- Bridges the gap between a robot's wheel and the bearing in the leg outside it, and turns with the wheel.
- Datum: outer face of the wheel's hub, on the axis; distances run outward.
- Hub face: 18 across, with a 4 mm bore.
- Bearing: 10 x 15 x 4, from 10.5 to 14.5. Only its inner ring may be touched.
- A fixed ring with a 13 mm hole surrounds the axis from 7.5 to 10.5.
- An M3 screw runs through everything and clamps wheel, spacer and inner ring under a 12 mm washer. It is tightened to 0.25 N m.
- Indoors, at room temperature; 800 a year.

This is a small turned shape, but a printed one is good enough if the bearing fit can forgive scatter. The journal is therefore 9.8 mm with six crush ribs that reach 10.08 mm. It is PLA, printed solid on its wide end.

That end is 14 mm across for a steady seat on the hub. It narrows to 11.6 mm by 5 mm out, which leaves 0.7 mm all round inside the fixed ring. The same 11.6 mm forms the shoulder at 10.5 mm, so it meets the inner ring and stays off the outer one.

The screw pulls with roughly 0.25 / (0.2 × 0.003) = 417 N. If all of it passes through the inner ring, the shoulder's 27 mm² sees about 15.4 MPa, which PLA bears. The journal ends level with the ring. The bore is 3.3 mm, a free fit for the screw.

The part in OpenSCAD (millimetres):

```openscad
// Axle spacer. From the rim's hub into the pivot bearing

$fn = 96;
eps = 0.01;

TRACK = 155;
PRESS = 0.08;
SLIP = 0.2;
LEAD_IN = 0.4;
CRUSH_D = 1.2;
JOURNAL_RIBS = 6;
CLEAR_3 = 3.3;
BAR_W = 146;
HIP_BEARING = [17, 23, 4];
PIVOT_BEARING = [10, 15, 4];
KNEE_FLANGE = [19.5, 0.8];
SHOULDER = 1.6;  // on the diameter, so that it touches one ring only
SHOULDER_H = 0.4;
HIP_RINGS_Z = [7.4, 12.4];
LINK_T = 7;
KNEE_GAP = KNEE_FLANGE[1] + SHOULDER_H;
THIGH_X = HIP_RINGS_Z[1] + HIP_BEARING[2] + SHOULDER_H;
SHANK_X = THIGH_X + LINK_T + KNEE_GAP;
HUB_FACE = 10;
OUTER_X = BAR_W / 2 + SHANK_X;
HUB_X = TRACK / 2 + HUB_FACE;

bore = PIVOT_BEARING[0];
width = PIVOT_BEARING[2];
journal = bore - SLIP;
shoulder = OUTER_X - HUB_X;

// A round piece from its half section, as [diameter, z] corners.
module turned(points) {
    rotate_extrude()
        polygon([for (p = points) [p[0] / 2, p[1]]]);
}

// Stands on z = 0, with its foot sunk by eps; the ring comes over its tapered end
module crush_rib(length) {
    turned([
        [0, -eps],
        [CRUSH_D, -eps],
        [CRUSH_D, length - CRUSH_D / 2],
        [CRUSH_D / 2, length],
        [0, length]
    ]);
}

module on_journal(diameter) {
    for (i = [0 : JOURNAL_RIBS - 1])
        rotate([0, 0, i * 360 / JOURNAL_RIBS])
            translate([(diameter + PRESS - CRUSH_D) / 2, 0, 0])
                children();
}

module spacer() {
    union() {
        turned([
            [CLEAR_3, 0],
            [14, 0],
            [14, 3],
            [bore + SHOULDER, 5],
            [bore + SHOULDER, shoulder],
            [journal, shoulder],
            [journal, shoulder + width - LEAD_IN],
            [journal - 2 * LEAD_IN, shoulder + width],
            [CLEAR_3, shoulder + width]
        ]);
        translate([0, 0, shoulder])
            on_journal(bore)
                crush_rib(width - LEAD_IN);
    }
}

spacer();
```
